- Holds eight spring contacts in an RJ45 socket, at their tails, and locks them into the housing.
- Datum: port centre, board top, panel face; x sideways, y back, z up, mm.
- Housing channel, open to the rear at y = 22.4 and closed at y = 7: 10.4 wide at y = 7, with side grooves 12 across and 0.9 high, centred at z = 1.4. All faces open rearward by 0.5°. Notches below the grooves, 11.6 across, end at y = 20.2.
- Contacts: 0.4 thick, 1.3 wide, upright through the part, pitch 1.02 from x = 3.57 to -3.57, alternately at y = 17.5 and 20. Barbs make them 1.56 wide at z = 0.7.
- The arms run forward above; pressed, they come down to about z = 2.4.
- Each contact is pushed down by up to 2 N, 10 to 12.5 ahead of its tail.
- Wave soldered. 1.2 million a year.

The contacts try to tip their carrier, so it needs a hold along its whole length. A tongue on each side runs in the housing's groove with 0.05 mm of play per face. The part tapers with the channel, so it slides in freely and closes up only at the end.

It is moulded in flame-retardant PBT with 30% glass, which stands the solder heat. An open-and-shut mould, parted along the middle of the tongues, is enough.

The body is 2 mm high, which stays 0.4 mm below the pressed arms.

Each seat is 1.35 x 0.4 mm. It has no play in the direction in which the contact bends, and the contact's barbs bite 0.1 mm into each end. Between seats of one row 0.69 mm of plastic remains.

Two barbs, sloped toward the front, spring the housing's walls apart. They then stand about 0.4 mm behind the notch's edge, with 0.2 mm of end play.

A flat underside would lie on the board and cap the contacts' eight 0.85 mm holes, so gas and flux from the wave could not escape and the joints might blow or fill badly. The underside therefore has a recess 0.4 mm deep and 9 mm wide, from y = 16.5 out through the rear end. This leaves the seats 1.6 mm high, and the contacts' barbs at z = 0.7 still bite, 0.3 mm above the recess.

The model, in CadQuery:

```python
"""Insert."""

import math

import cadquery as cq

JACK_REAR = 22.4
DRAFT = 0.5
RAIL_Y, RAIL_W, RAIL_H, RAIL_PLAY, INSERT_H = 7.0, 10.4, 6.0, 0.1, 2.0
TONGUE_W, TONGUE_H, TONGUE_Z = 12.0, 0.9, 1.4
BARB_X = 5.7
BARB_Y = 20.0
BARB_L = 2.5
CONTACT_T = 0.4
CONTACT_PITCH = 1.02
ROOT_W = 1.3
SHORT_Y = 17.5
LONG_Y = 20.0
SEAT_PLAY = 0.05
RECESS_Y, RECESS_W, RECESS_H = 16.5, 9.0, 0.4  # under the seats, open to the rear
TAILS = [((3.5 - i) * CONTACT_PITCH, (SHORT_Y, LONG_Y)[i % 2]) for i in range(8)]  # pins 1 to 8


def mirrored(half):
    """The same corners on the other side of u = 0, in the opposite order."""
    return [(-u, *rest) for u, *rest in reversed(half)]


def rail(play=0):
    """The insert's way into the housing: a tongue on each side runs in a closed groove, drafted along its length."""
    length = JACK_REAR - RAIL_Y
    growth = 2 * length * math.tan(math.radians(DRAFT))
    part = cq.Workplane("XY")
    for width, height, z in (RAIL_W, 2 * RAIL_H, 0), (TONGUE_W, TONGUE_H, TONGUE_Z):
        part = part.union(
            cq.Workplane("XZ", origin=(0, RAIL_Y, z))
            .rect(width - play, height - play)
            .workplane(offset=-length)
            .rect(width - play + growth, height - play + growth)
            .loft()
        )
    return part


part = rail(RAIL_PLAY).intersect(
    cq.Workplane("XY").box(4 * RAIL_W, 4 * JACK_REAR, INSERT_H, centered=(True, True, False))
)

# barbs: the housing's walls spring apart and snap shut behind them
barb = [((RAIL_W - RAIL_PLAY) / 2, BARB_Y - BARB_L), (BARB_X, BARB_Y - BARB_L / 4), (BARB_X, BARB_Y)]
part = part.union(cq.Workplane("XY").polyline(barb + mirrored(barb)).close().extrude(TONGUE_Z))

# recess: gas and flux from the wave escape through it from the contacts' holes
part = part.cut(
    cq.Workplane("XY", origin=(0, RECESS_Y, 0)).box(RECESS_W, JACK_REAR, 2 * RECESS_H, centered=(True, False, True))
)

# seats, without play in the way that the contacts bend
part = part.cut(cq.Workplane("XY").pushPoints(TAILS).rect(ROOT_W + SEAT_PLAY, CONTACT_T).extrude(INSERT_H))

result = part
```
